Design the upper half of the robot's deck. With the base below, it also forms the carrying handle, lifted with 120 N. Origin: centreline, y rearward, z = 0 at the joint. The base's edge runs through (±55,−81), (±68,−68), (±74,−10), (±88,100), (±75,160), (0,171); its hand opening through (±72,81), (±62,132), (0,137).

Fixing points, reached from below with 2.9 mm tapping screws: base (±52,−57), (±70,62), (±42,149), z −5; control pod (±23.5,−27), (±23.5,9), (±23.5,45), z −1; circuit board (±8.5,−9), (0,33), z −7.2. The pod seals on a 35 × 107 loop, round-ended, centred on y 9, z −1.

On the centreline: 19 mm button, y −27, with 25 mm ring, 4 mm stem and 4 × 1.5 O-ring; M8 charging socket, y 12, with a flat 3.3 mm from its axis, 15 mm flange, 10 × 1.5 O-ring and 21 mm silicone plug; lamp, y 48, 2.4 × 12.

Sun, chlorine, 2 m of water. Trapped air must escape. 30,000 a year.

Sun and chlorine point to ASA, and the many bosses to injection moulding. The shell is 2.4 mm thick, with a rounded shoulder where the hand grips.

The pod's seal bears on a rib 1.8 mm wide that hangs from the ceiling. Inside the loop, button and socket sit in wells. The stem's gland is 6.4 mm across: the 1.5 mm ring has 1.2 mm of room and is squeezed by a fifth. The socket's ring lies in a groove 1.15 mm deep, under the flange. A flat in the socket's hole stops it turning while its nut is tightened.

The screw bosses hang downward with blind 2.3 mm pilots, so no screw shows. Three slots, 18 mm wide, in the hand opening's front wall run right up to the ceiling, so air can leave as the robot sinks.

CAD program (CadQuery, mm):

```python
"""Deck top. The joint, the brief's z = 0, lies at z = 184 here."""

import math
import cadquery as cq


def tan(degrees):
    return math.tan(math.radians(degrees))


def both(x, y):
    return [(x, y), (-x, y)]


THIN = 2.4
DRAFT = 1
COVE = 1.2
ROOT = 0.6
BOSS = 6.4
PILOT = 2.3
PIVOT_Z = 173.5
DECK_SEAM_Z, DECK_EDGE_Z, DECK_Z, DECK_NOSE_Z, DECK_SLOPE_Y = 184, 186, 193, 185.5, -40
DECK_UNDER_Z = DECK_Z - THIN
DECK = [(55, -81, 3), (68, -68, 6), (74, -10, 200), (88, 100, 140), (75, 160, 26), (0, 171, 300)]  # x, y, radius
GRIP = [(72, 81, 15), (62, 132, 15), (0, 137, 300)]
DECK_BEVEL, GRIP_BEVEL = 8, 3.5
GRAIN, GRAIN_DEPTH, GRAIN_PITCH = 2, 0.25, 4
GRAIN_FIELD = [(0, -31), (58, -31), (68, 74), (0, 74)]
DECK_SHOULDER = [(0, 0), (0.65, 0.38), (1, 1)]  # shares of its height and of its width
BUTTON_Y, PLUG_Y, LAMP_Y = -27, 12, 48
RING = 25
BUTTON = 19
PLUG = 21
SLIT = (2.4, 12)
VENT, VENTS = 2.2, both(46, -41)
AIR_SLOT, AIR_SLOTS = 18, (-36, 0, 36)  # in the grip's front wall, up to the deck's ceiling.
NAIL_NOTCH = (8, 13.5, 1.2)  # width, reach and depth, behind the plug.
DECK_SCREWS = both(52, -57) + both(70, 62) + both(42, 149)
DECK_CUP_Z = 179
POD_R, POD_ENDS = 17.5, (BUTTON_Y, 45)  # the seal's centre line
POD_Z = 183
POD_SCREWS = [place for y in (BUTTON_Y, 9, 45) for place in both(23.5, y)]
WELL_Z, STEM, GLAND, GLAND_DEPTH = 184.5, 4, 6.4, 2.5  # for an O-ring 4 x 1.5, squeezed by a fifth
LEAD_IN = 1
LEAD_IN_ANGLE = 20
RING_THICK = 2
JACK_WELL = 18
JACK_FLOOR_Z = 185.5
JACK_FLOOR = 3
JACK_THREAD, JACK_FLAT, JACK_RING = 8, 3.3, 10  # M8 x 1 with a flat; the bore of its O-ring
FACE_GROOVE = (2, 1.15)
BOARD_THICK = 1.6
KEY_BOARD_Z = 175.2
KEY_BOARD_SCREWS = both(8.5, -9) + [(0, 33)]


def placed(solid, places):
    """Copies of a solid, moved to each of the places (x, y)."""
    return cq.Workplane("XY").pushPoints(places).eachpoint(lambda loc: solid.moved(loc))


def post(d, z0, z1, draft=DRAFT):
    """A round boss or hole from z0 to z1: d across at z0, and narrower toward z1 by its draft."""
    high = abs(z1 - z0)
    start, way = cq.Vector(0, 0, z0), cq.Vector(0, 0, z1 - z0)
    if draft:
        return cq.Solid.makeCone(d / 2, d / 2 - high * tan(draft), high, start, way)
    return cq.Solid.makeCylinder(d / 2, high, start, way)


def pilot(z0, z1):
    """The blind hole for a tapping screw, from its mouth at z0."""
    return post(PILOT, z0, z1, 0.55)


def outline(corners, inset, z):
    """The edges at height z round corners (x, y, radius), which run anticlockwise; moved inward by inset."""
    points = [cq.Vector(x, y, z) for x, y, _ in corners]
    marks = []
    for k, point in enumerate(points):
        back, ahead = (points[k - 1] - point).normalized(), (points[(k + 1) % len(points)] - point).normalized()
        half, middle = back.getAngle(ahead) / 2, (back + ahead).normalized()
        convex = 1 if ahead.cross(back).z > 0 else -1
        tip = point + middle * (convex * inset / math.sin(half))
        radius = max(corners[k][2] - convex * inset, 0.3) if corners[k][2] else 0
        run = radius / math.tan(half)
        marks.append((tip + back * run, tip + middle * (radius / math.sin(half) - radius), tip + ahead * run, radius))
    edges = []
    for k, (start, mid, end, radius) in enumerate(marks):
        edges.append(cq.Edge.makeLine(marks[k - 1][2], start))
        if radius:
            edges.append(cq.Edge.makeThreePointArc(start, mid, end))
    return edges


def rectangle(width, length, radius=0):
    return [(sx * width / 2, sy * length / 2, radius) for sx, sy in ((1, -1), (1, 1), (-1, 1), (-1, -1))]


def mirrored(half):
    return half + [(-x, y, r) for x, y, r in reversed(half) if x]


def round_side(a, b):
    """The cone or cylinder between two arcs about one upright axis: the outer face of a revolved sector."""
    low, high = a.arcCenter(), b.arcCenter()
    axis = (a.startPoint() - low).cross(a.tangentAt(0))
    section = cq.Wire.makePolygon([low, a.startPoint(), b.startPoint(), high], close=True)
    sector = cq.Solid.revolve(section, [], math.degrees(a.Length() / a.radius()), low, low + axis)
    return next(face for face in sector.Faces() if face.geomType() in ("CONE", "CYLINDER"))


def tier(corners, *levels):
    """An outline carried straight between two levels (z, inset), with true planes and cones for its sides."""
    lower, upper = [outline(corners, inset, z) for z, inset in levels]
    faces = [cq.Face.makeFromWires(cq.Wire.assembleEdges(edges)) for edges in (lower, upper)]
    for a, b in zip(lower, upper):
        if a.geomType() == "LINE":
            side = cq.Wire.makePolygon([a.startPoint(), a.endPoint(), b.endPoint(), b.startPoint()], close=True)
            faces.append(cq.Face.makeFromWires(side))
        else:
            faces.append(round_side(a, b))
    return cq.Solid.makeSolid(cq.Shell.makeShell(faces))


def block(width, length, z0, z1, radius=0, draft=DRAFT):
    """A rib, pad or pocket from z0 to z1: width by length at z0, and narrower toward z1 by its draft."""
    return tier(rectangle(width, length, radius), (z0, 0), (z1, abs(z1 - z0) * tan(draft)))


def gland(y, z):
    """The bore for a stem's O-ring, down from z. Its mouth is wider than the ring, and the lead-in's inner edge is rounded."""
    r, floor = GLAND / 2, z - GLAND_DEPTH
    run = tan(LEAD_IN_ANGLE / 2)  # of a rounding with radius 1
    lean = math.radians(LEAD_IN_ANGLE)
    return (
        cq.Workplane("XZ", origin=(0, y, 0))
        .moveTo(0, floor)
        .lineTo(r, floor)
        .lineTo(r, z - LEAD_IN - run)
        .tangentArcPoint((r + run * math.sin(lean), z - LEAD_IN + run * math.cos(lean)), relative=False)
        .lineTo(r + LEAD_IN * tan(LEAD_IN_ANGLE), z)
        .lineTo(0, z)
        .close()
        .revolve(360, (0, 0), (0, 1))
    )


def corners_of(part, z):
    """The sharp edges of a part at height z."""
    body = part.val()

    def sharp(edge):
        if any(abs(edge.positionAt(u).z - z) > 1e-3 for u in (0, 0.5, 1)):
            return False
        normals = [face.normalAt(edge.positionAt(0.5)) for face in edge.ancestors(body, "Face").Faces()]
        return len(normals) == 2 and normals[0].cross(normals[1]).Length > 0.5

    return part.edges().filter(sharp)


def rim(part, y, z, reach):
    """The edges at height z that lie within reach of (0, y)."""
    return part.edges(cq.selectors.BoxSelector((-reach, y - reach, z - 0.1), (reach, y + reach, z + 0.1), boundingbox=True))


def in_field(x, z, field):
    edges = list(zip(field, field[1:]))
    return any(z0 <= z < z1 and abs(x) < x0 + (x1 - x0) * (z - z0) / (z1 - z0) for (x0, z0), (x1, z1) in edges)


def dent(d, depth, z):
    """A ball that leaves a round dent, with its lowest point at height z."""
    radius = (d**2 / 4 + depth**2) / (2 * depth)
    return cq.Workplane("XY").sphere(radius).val().rotate((0, 0, 0), (0, 1, 0), -90).translate((0, 0, z + radius))


def slope(down=0):
    """What the deck's nose falls away under."""
    return (
        cq.Workplane("YZ", origin=(-100, 0, 0))
        .moveTo(DECK_SLOPE_Y + 8, DECK_Z - down + 0.24)
        .lineTo(DECK_SLOPE_Y, DECK_Z - down)
        .tangentArcPoint((DECK[0][1] - 1, DECK_NOSE_Z - down), relative=False)
        .lineTo(DECK[0][1] - 1, DECK_Z + 5)
        .lineTo(DECK_SLOPE_Y + 8, DECK_Z + 5)
        .close()
        .extrude(200)
    )


def deck_top_body(wall=0):
    """A round shoulder along the sides and about the handle; the nose has the slope in its place."""
    side = (DECK_SEAM_Z - PIVOT_Z) * tan(DRAFT) + wall
    low, edge, top = DECK_SEAM_Z - bool(wall), DECK_EDGE_Z - 0.2 * wall, DECK_Z - wall
    shoulder = [(edge + (top - edge) * up, inward) for up, inward in DECK_SHOULDER]

    def nose_out(by):
        return [(x + by * 0.3, y - by, r) if k == 0 else (x, y, r) for k, (x, y, r) in enumerate(DECK)]

    deck = [
        outline(mirrored(nose_out(share * (DECK_BEVEL - 1))), side + 0.1 + share * (DECK_BEVEL - 0.2 * wall), z)
        for z, share in shoulder
    ]
    grip = [outline(mirrored(GRIP), -side - 0.1 - share * (GRIP_BEVEL - 0.2 * wall), z) for z, share in shoulder]
    return (
        cq.Workplane(obj=tier(mirrored(DECK), (low, side), (edge, side + 0.1)))
        .union(cq.Workplane(obj=cq.Solid.makeLoft([cq.Wire.assembleEdges(edges) for edges in deck])))
        .cut(cq.Workplane(obj=tier(mirrored(GRIP), (low, -side), (edge, -side - 0.1))))
        .cut(cq.Workplane(obj=cq.Solid.makeLoft([cq.Wire.assembleEdges(edges) for edges in grip])))
        .cut(slope(wall))
    )


POD_Y, POD_LENGTH = sum(POD_ENDS) / 2, POD_ENDS[1] - POD_ENDS[0] + 2 * POD_R
POD = [(x, y + POD_Y, r) for x, y, r in rectangle(2 * POD_R, POD_LENGTH, POD_R - 0.5)]


def grain():
    """A diagonal lattice of small dents over the deck's flat middle, clear of the controls."""
    ball, step = dent(GRAIN, GRAIN_DEPTH, DECK_Z - GRAIN_DEPTH), GRAIN_PITCH / math.sqrt(2)
    controls = [(BUTTON_Y, RING / 2), (PLUG_Y, PLUG / 2), (PLUG_Y + NAIL_NOTCH[1] - 3, 5), (LAMP_Y - SLIT[1] / 3, SLIT[0]), (LAMP_Y, SLIT[0]), (LAMP_Y + SLIT[1] / 3, SLIT[0])]
    spots = [(i * step, j * step) for j in range(-30, 31) for i in range(-30, 31) if (i + j) % 2]
    return placed(ball, [(x, y) for x, y in spots if in_field(x, y, GRAIN_FIELD) and all(math.hypot(x, y - at) > r + GRAIN for at, r in controls)])


top = deck_top_body().cut(deck_top_body(THIN))

# the pod's sealing rib
rib = cq.Workplane(obj=tier(POD, (POD_Z, -0.9), (DECK_UNDER_Z + 0.8, -1)))
rib = rib.cut(cq.Workplane(obj=tier(POD, (POD_Z, 0.9), (DECK_UNDER_Z + 0.8, 1))))
top = top.union(rib)

button, plug = [(0, BUTTON_Y)], [(0, PLUG_Y)]
top = top.union(placed(post(RING + 3, WELL_Z - 2, DECK_UNDER_Z + 1, -DRAFT), button))
top = top.union(placed(post(JACK_WELL + 4, JACK_FLOOR_Z - JACK_FLOOR, DECK_UNDER_Z + 1, -DRAFT), plug))
for places, z in ((POD_SCREWS, POD_Z), (KEY_BOARD_SCREWS, KEY_BOARD_Z + BOARD_THICK)):
    top = top.union(placed(post(BOSS - 0.4, z, DECK_UNDER_Z + 0.6, -DRAFT), places))
    top = top.cut(placed(pilot(z, DECK_UNDER_Z - 0.2), places))
top = corners_of(top, DECK_UNDER_Z).fillet(ROOT)
top = top.union(placed(post(BOSS - 0.4, DECK_CUP_Z, DECK_UNDER_Z + 0.3, -DRAFT), DECK_SCREWS))
top = top.cut(placed(pilot(DECK_CUP_Z, DECK_UNDER_Z - 0.5), DECK_SCREWS))

# the button's well and the gland for its stem
top = top.union(placed(post(STEM + 5.6, WELL_Z - GLAND_DEPTH - 2, WELL_Z - 1, -DRAFT), button))
top = rim(top, BUTTON_Y, WELL_Z - 2, STEM / 2 + 4).fillet(ROOT)
top = top.cut(placed(post(RING + 0.1, DECK_Z, DECK_Z - RING_THICK, 0), button))
top = top.cut(placed(post(RING + 0.9, DECK_Z, DECK_Z - 1.2, 0), button))  # a groove round the ring, which takes its gate's vestige
top = top.cut(placed(post(BUTTON + 4, DECK_Z, WELL_Z), button))
top = rim(top, BUTTON_Y, WELL_Z, BUTTON / 2 + 3).fillet(ROOT)
top = top.cut(gland(BUTTON_Y, WELL_Z))
top = top.cut(placed(post(STEM + 0.3, WELL_Z, WELL_Z - 6, 0), button))

# the jack's well
top = top.cut(placed(post(JACK_WELL, DECK_Z, JACK_FLOOR_Z), plug))
top = rim(top, PLUG_Y, JACK_FLOOR_Z, JACK_WELL / 2 + 1).fillet(COVE)
jack_floor = cq.Workplane("XY", origin=(0, PLUG_Y, JACK_FLOOR_Z))
# the groove for an O-ring, down from the face that a flange is drawn against
top = top.cut(jack_floor.circle(JACK_RING / 2 + FACE_GROOVE[0]).circle(JACK_RING / 2).extrude(-FACE_GROOVE[1]))
# a hole with a flat toward +x that keeps the jack from turning
jack_r, flat = (JACK_THREAD + 0.2) / 2, JACK_FLAT + 0.1
chord = math.sqrt(jack_r**2 - flat**2)
top = top.cut(jack_floor.moveTo(flat, -chord).threePointArc((-jack_r, 0), (flat, chord)).close().extrude(-JACK_FLOOR))
top = top.cut(placed(block(*NAIL_NOTCH[:2], DECK_Z, DECK_Z - NAIL_NOTCH[2], 3, 20), [(0, PLUG_Y + NAIL_NOTCH[1] / 2)]))

top = top.cut(placed(block(SLIT[0] + 0.1, SLIT[1] + 0.1, DECK_Z + 1, DECK_UNDER_Z - 1, 1, 0), [(0, LAMP_Y)]))
top = top.cut(placed(post(VENT, DECK_Z + 1, DECK_UNDER_Z - 2, 0), VENTS))
top = top.cut(placed(block(AIR_SLOT, 9, DECK_SEAM_Z, DECK_UNDER_Z, draft=3), [(x, GRIP[0][1] - 2) for x in AIR_SLOTS]))
top = top.cut(grain())

result = top
```
